A three-phase motor's winding has six wire ends that must meet in one neutral point; 1,500 motors are built each year. The conductor that joins them lies in a round groove, 1.3 mm wide and 6 mm deep, at a mean radius of 75.5 mm. The wires, 1.6 mm thick, arrive from outside, 9.5 mm above the groove's floor, at 9, 111, 129, 231, 249 and 351 degrees, and are welded on before resin covers everything. In that order they belong to phases W, U, V, W, U and V, and each carries 12.5 A lasting and 42.5 A at peak. Three live phase leads cross above the groove between 85 and 100 degrees.

The link is a copper strip 1 mm thick and 6 mm high, which fills the groove's depth. It is laser-cut flat, with its tabs, and then rolled into an arc across its thin side, so it bends easily and leaves little scrap compared with a ring cut from sheet.

It starts at 111 degrees and runs round to 9 degrees, leaving the top open, where the phase leads cross.

Along that run the phases follow as U, V, W, U, V, W. After each three the currents cancel, so no stretch carries more than one wire's current: 12.5 A in 6 mm² is 2.1 A/mm², and 7.1 at peak.

Six tabs, 4 mm wide, rise to 11 mm, which is 5 mm clear of the groove. The wires meet them at 9.5 mm, where a welding tool can reach both sides.

The part in FreeCAD (millimetres):

```python
"""Star link."""

import math

import FreeCAD as App
import Part
from FreeCAD import Vector

TEETH = 12
TOOTH_STEP = 360 / TEETH
LINK_T = 1
LINK_H = 6
TAB_W, COIL_TAB_H = 4, 11
LINK_R = 75.5
WIRE_ANGLE = 21  # from the middle of a pair of coils to each of its ends
PAIRS = [(90 + 2 * TOOTH_STEP * k, -1 if k % 2 == 0 else 1) for k in range(TEETH // 2)]  # angle, side of its start
COIL_TABS = [a - side * WIRE_ANGLE for a, side in PAIRS]
LINK_GAP = 90  # the side on which the link is open

ORIGIN = Vector(0, 0, 0)
AXIS_Z = Vector(0, 0, 1)


def link_tabs():
    """The angles of the tabs from one end of the link to the other."""
    return sorted((a - LINK_GAP) % 360 + LINK_GAP for a in COIL_TABS)


def upright(angle, height):
    """The cross-section of the link at an angle about Z."""
    inner, outer = LINK_R - LINK_T / 2, LINK_R + LINK_T / 2
    corners = [(inner, 0), (outer, 0), (outer, height), (inner, height), (inner, 0)]
    face = Part.Face(Part.makePolygon([Vector(r, 0, z) for r, z in corners]))
    return face.rotated(ORIGIN, AXIS_Z, angle)


tabs = link_tabs()
tab = math.degrees(TAB_W / LINK_R)

# A band as high as the tabs, lowered to LINK_H between them
link = upright(tabs[0] - tab / 2, COIL_TAB_H).revolve(ORIGIN, AXIS_Z, tabs[-1] - tabs[0] + tab)
for start, end in zip(tabs, tabs[1:]):
    sector = Part.makeCylinder(LINK_R + LINK_T, COIL_TAB_H, Vector(0, 0, LINK_H), AXIS_Z, end - start - tab)
    link = link.cut(sector.rotated(ORIGIN, AXIS_Z, start + tab / 2))

result = link
Part.show(result)
```
